The free end of a robot cleaner's main brush needs a part that closes its hollow ABS core and holds a 3 mm steel journal pin on its axis. From the core's end face, the core is 18 mm across with a 14.6 mm bore that narrows by 0.13 mm in the first 7 mm; the pin runs in a bush that lies 1.4 to 5.4 mm outside that face. A fixed hair shield, 19.5 mm inside, surrounds the core's end, and its floor stands 1.4 mm outside the face. The brush turns at 1,000 rpm, a jam can load this end with 8.4 N sideways, and 50,000 are wanted each year.

The pin must run true, so the plug needs length in the core and a firm grip on the pin.

A sleeve enters the core by 7 mm. It tapers from 14.54 to 14.4 mm, matching the core's own draft, with about 0.06 mm on the diameter left for glue. ABS on an ABS core bonds well.

The pin sits in a 2.96 mm bore that is 8.2 mm long. The bush's middle is only 2.2 mm beyond the plug, so 8.4 N makes a moment of about 18 N mm, which this length takes easily.

Outside, an 18 mm flange, 1.2 mm thick, continues the core's surface. It runs in the hair shield with 0.2 mm to its floor and about 0.7 mm round it, so hair has no wide gap to enter.

Between sleeve and hub I leave a ring-shaped hollow. A solid plug would sink and pull the bore out of round. The mould parts at the flange's outer face.

The part in CadQuery (millimetres):

```python
"""Roller plug, on the brush's axis. z = 0 is the middle of the core; the core's end face lies at z = -77, and outward is -z."""

import cadquery as cq

CORE_L = 154

end = -CORE_L / 2

# A profile of (radius, z), revolved about z.
plug = (
    cq.Workplane("XZ")
    .polyline([
        (1.48, end - 1.2),
        (9, end - 1.2),
        (9, end),
        (7.27, end),
        (7.2, end + 7),
        (5.6, end + 7),
        (5.5, end + 0.8),
        (3.2, end + 0.8),
        (3.1, end + 7),
        (1.48, end + 7),
    ])
    .close()
    .revolve(360, (0, 0, 0), (0, 1, 0))
)

result = plug
```
